A robot's floor stand needs a cover over the foot of its 190.5 mm square column with 2.8 mm corner radii, closed on top, at the back and on both sides; a separate flat plate, 70 mm high, closes the front, with its inner face 290 mm ahead of the column's middle. Measured from that middle on the steel floor plate, the plate is 230 mm wide at its back edge, 160 mm behind, and 416 mm wide at its front edge, 340 mm ahead, and M16 anchors with 30 mm washers stand 137 mm behind at 90 mm to each side and 317 mm ahead at 165 mm to each side. The cover is lowered over the finished column and stays on for good, takes only knocks from shoes and mops in a kitchen, and is made a few at a time.

In small lots a press tool can't pay, so the cover is one laser-cut blank of 1.9 mm mild steel with three sides folded down. Knocks are its only load.

The top is a trapezoid, 230 mm wide at the back, 380 mm at the front and 400 mm long. It follows the floor plate and leaves a ledge of about 5 mm along the sides for the weld that holds it. The back's outer face lies 114 mm behind the column's middle, 8 mm clear of the anchor washers.

The sides stand 70 mm high, level with the front plate. The folds have an inside radius of one sheet thickness, 1.9 mm, and stop 1.9 mm short of each corner, so that neighbouring folds don't run into each other. Walls that stopped short with them would leave the cover open, by a slot about 5 mm wide down each back corner and one of about 2 mm between each side and the front plate. So the flat walls run on below the folds, by 3 mm at the back corners and by 2 mm at the front. The seams that remain are under 1 mm wide, and are welded shut, with the small openings at the ends of the folds.

The square hole is 191.5 mm wide with rounded corners. That leaves 0.5 mm on each side to lower the cover over the column.

The part in FreeCAD (millimetres):

```python
"""Plinth. The origin is the column's middle at the underside of the cover's top, 68.1 mm above the floor plate. Z points up, and the front faces -Y."""

import math

import FreeCAD as App
import Part
from FreeCAD import Vector

COLUMN = 190.5
COLUMN_WALL = 2.8
PLINTH_HEIGHT, PLINTH_LENGTH, PLINTH_BACK, PLINTH_FRONT, PLINTH_SHEET = 70, 400, 230, 380, 1.9
BACK_RUN, FRONT_RUN = 3, 2  # the flat walls run on so far past the ends of their folds; the seams that remain are welded shut


def plinth_corners():
    """Back right, back left, front left, front right."""
    back = COLUMN / 2 + 15
    return [(PLINTH_BACK / 2, back), (-PLINTH_BACK / 2, back), (-PLINTH_FRONT / 2, back - PLINTH_LENGTH), (PLINTH_FRONT / 2, back - PLINTH_LENGTH)]


corners, t = [Vector(x, y, 0) for x, y in plinth_corners()], PLINTH_SHEET
up = Vector(0, 0, 1)

top = Part.Face(Part.makePolygon(corners + corners[:1])).extrude(up * t)
opening = COLUMN + 1
hole = Part.makeBox(opening, opening, 3 * t, Vector(-opening / 2, -opening / 2, -t))
hole = hole.makeFillet(COLUMN_WALL, [e for e in hole.Edges if e.BoundBox.ZLength > 2 * t])
top = top.cut(hole)

sides = []
for start, end in zip(corners[-1:] + corners, corners[:3]):
    along = (end - start).normalize()
    out = along.cross(up)
    origin, length = end - along * t - up * t, (end - start).Length - 2 * t

    diagonal = (out + up) * math.sqrt(0.5)
    fold = Part.Wire([
        Part.LineSegment(origin + out * t, origin + out * (2 * t)).toShape(),
        Part.Arc(origin + out * (2 * t), origin + diagonal * (2 * t), origin + up * (2 * t)).toShape(),
        Part.LineSegment(origin + up * (2 * t), origin + up * t).toShape(),
        Part.Arc(origin + up * t, origin + diagonal * t, origin + out * t).toShape(),
    ])
    sides.append(Part.Face(fold).extrude(along * -length))

    start_run, end_run = (BACK_RUN if corner.y > 0 else FRONT_RUN for corner in (start, end))
    inner = origin + along * end_run + out * t
    outer = inner + out * t
    down = up * -(PLINTH_HEIGHT - 2 * t)
    wall = Part.makePolygon([inner, outer, outer + down, inner + down, inner])
    sides.append(Part.Face(wall).extrude(along * -(end_run + length + start_run)))

result = top.multiFuse(sides).removeSplitter()
Part.show(result)
```
